- Holds a 38 mm corrugated cable conduit beside the top of a robot's upright and leads it toward the moving elbow.
- Datum: the elbow pivot, on the upright's flat side face; x down the upright, y across.
- Four M6 threads in that face: x = 89 and 187, y = -5 and 21.
- A pivot cap, 84 mm across and 10 high, sits on the datum.
- Conduit: its middle runs at about y = 68, 38 mm off the face, and is to be held at the two screw stations.
- Load: the conduit's weight and its tug as the forearm rocks, many times an hour. No sharp edge may rub it.
- Fitters must be able to free the conduit quickly.
- 120 a year.

The conduit needs a back to lie against, held clear of the upright. One piece of 2 mm DC01, cut by laser, does that for a light load.

Two tabs, 34 mm wide, lie on the face at the screw stations with two 6.6 mm holes each. They bend up into a web whose back is at y = 48, so the 38 mm conduit rests against it with its middle at about 68. The web ends 60 mm off the face and supports the conduit's full width.

At each tab an 8 x 4 mm slot lets a cable tie pass round web and conduit. Cutting two ties frees it.

The web is 255 mm long up to the pivot. Beyond that it is rolled on through 65° about the pivot's axis. With an inside radius of 46 mm it passes the cap by 4 mm, and the conduit leaves over a curve instead of an edge. The web's lower end, at x = 255, has no such curve, and left as cut it would rub the conduit with a square edge. So that edge is rounded to 1 mm on the conduit's side.

The part in CadQuery (millimetres):

```python
"""Upper conduit guide. Here x runs up the upright from the elbow pivot, so the tabs lie at x = -89 and -187; z is off the face."""

import cadquery as cq

CLEAR = {3: 3.4, 4: 4.5, 5: 5.5, 6: 6.6, 8: 9, 10: 11, 12: 13.5, 16: 17.5, 20: 22}
GUIDE_T, GUIDE_Y, GUIDE_H, GUIDE_TAB, GUIDE_SCREWS_Y = 2, 48, 60, 34, (-5, 21)
UPPER_GUIDE_TABS = (89, 187)
UPPER_GUIDE_L = 255
TIE_SLOT, TIE_SLOT_Z = (8, 4), 25
GUIDE_EDGE = 1  # radius on the web's lower end, where the conduit lies on it

tabs = [-x for x in UPPER_GUIDE_TABS]
span = (-UPPER_GUIDE_L, 0)
curl = 65

r = 2 * GUIDE_T
tab = (
    cq.Workplane("YZ")
    .moveTo(GUIDE_SCREWS_Y[0] - 12, 0)
    .lineTo(GUIDE_Y - r, 0)
    .tangentArcPoint((GUIDE_Y, r), relative=False)
    .lineTo(GUIDE_Y, r + 2)
    .lineTo(GUIDE_Y - GUIDE_T, r + 2)
    .lineTo(GUIDE_Y - GUIDE_T, r)
    .tangentArcPoint((GUIDE_Y - r, GUIDE_T), relative=False)
    .lineTo(GUIDE_SCREWS_Y[0] - 12, GUIDE_T)
    .close()
    .extrude(GUIDE_TAB / 2, both=True)
)

guide = (
    cq.Workplane("XY")
    .box(span[1] - span[0], GUIDE_T, GUIDE_H - r - 2, centered=False)
    .translate((span[0], GUIDE_Y - GUIDE_T, r + 2))
)
curled = (
    cq.Workplane("YZ", origin=(span[1], 0, 0))
    .moveTo(GUIDE_Y - GUIDE_T / 2, (GUIDE_H + r + 2) / 2)
    .rect(GUIDE_T, GUIDE_H - r - 2)
    .revolve(curl, (0, 0, 0), (0, -1, 0))
)
guide = guide.union(curled)
for x in tabs:
    guide = guide.union(tab.translate((x, 0, 0)))

screws = (
    cq.Workplane("XY")
    .pushPoints([(x, y) for x in tabs for y in GUIDE_SCREWS_Y])
    .circle(CLEAR[6] / 2)
    .extrude(GUIDE_T)
)
tie_slots = (
    cq.Workplane("XZ", origin=(0, GUIDE_Y, 0))
    .pushPoints([(x, TIE_SLOT_Z) for x in tabs])
    .rect(*TIE_SLOT)
    .extrude(GUIDE_T)
)
guide = guide.cut(screws).cut(tie_slots)
guide = guide.edges("|Z").edges("<X").edges(">Y").fillet(GUIDE_EDGE)

result = guide
```
